- Winds one line of a miniature winch that lifts a hopping robot's motor.
- Datum: the shaft's axis. The shaft is 0.7 mm across; its free length leaves 1.69 mm for each barrel, between thin discs.
- The line is 0.1 mm thick and must wind in one layer, so that the lift follows the shaft's angle. It can arrive up to 15° aslant.
- Travel: 40 mm. One of the lines may run off its barrel over the last millimetre.
- The barrel need not fasten its line: the winch's two lines are knotted together in a hole of the disc between the barrels.
- Line speed: 2.8 m/s, with the shaft below 30,000 rpm. The motor gives 0.27 N mm, and the line must pull at least 0.25 N.
- If braking fails, the line pulls up to 2 N for a moment.
- The assembly may not press hard on the motor.
- 20 a year.

Speed and pull fix the radius between 0.89 and 1.08 mm. I wind at 0.95 mm, which gives 28,000 rpm and 0.28 N, so the barrel is 2 mm across with the line sunk flush in its surface.

One turn lifts 5.97 mm, so 40 mm takes 6.7 turns. A V groove of 0.2 mm pitch gives eight turns in a length of 1.6 mm. It is 0.125 mm deep with 60° between its flanks, which hold the line in its own turn when it comes in aslant.

The barrel is turned from phenolic laminate, with the groove cut in the same chucking as the bore so that they run true. The bore is reamed to 0.72 mm: it slides on by hand and is bonded with epoxy, so nothing is forced onto the motor. At 2 N the bond sees 2 × 0.95 / 0.35 = 5.4 N over 3.5 mm², or 1.5 MPa. A 0.05 mm chamfer at one end leads the barrel onto the shaft.

CAD program (CadQuery, mm):

```python
"""Spool barrel. A sleeve with a right-handed V groove from end to end."""

from math import radians, tan
import cadquery as cq

SHAFT_D = 0.7
SPOOL_CHAMFER = 0.05
BARREL_PLAY = 0.02  # the barrels slide on and are bonded to the shaft with epoxy, which carries the torque
BARREL_D, LANE = 2, 1.6
GROOVE_PITCH, GROOVE_DEPTH, GROOVE_FLOOR, GROOVE_ANGLE = 0.2, 0.125, 0.03, 60  # it keeps the line in one layer, though it comes in 15 degrees aslant
BARREL_BORE = SHAFT_D + BARREL_PLAY
GROOVE_START = GROOVE_PITCH / 2  # from either end of a barrel, on its +x side


def bored(diameter, length, bore):
    """A round of the spool, with its bore for the shaft and a lead-in toward the motor."""
    return (
        cq.Workplane("XY")
        .circle(diameter / 2)
        .circle(bore / 2)
        .extrude(length)
        .faces("<Z")
        .edges(cq.selectors.RadiusNthSelector(0))
        .chamfer(SPOOL_CHAMFER)
    )


root, reach = BARREL_D / 2 - GROOVE_DEPTH, 1.1 * GROOVE_DEPTH
floor, mouth = GROOVE_FLOOR / 2, GROOVE_FLOOR / 2 + reach * tan(radians(GROOVE_ANGLE / 2))
turn = cq.Wire.makeHelix(GROOVE_PITCH, GROOVE_PITCH, root)
groove = (
    cq.Workplane("XZ")
    .polyline([(root, -floor), (root + reach, -mouth), (root + reach, mouth), (root, floor)])
    .close()
    .sweep(cq.Workplane(obj=turn), isFrenet=True)
)
barrel = bored(BARREL_D, LANE, BARREL_BORE)
for lead in range(-1, round(LANE / GROOVE_PITCH)):
    barrel = barrel.cut(groove.translate((0, 0, GROOVE_START + lead * GROOVE_PITCH)))

result = barrel
```
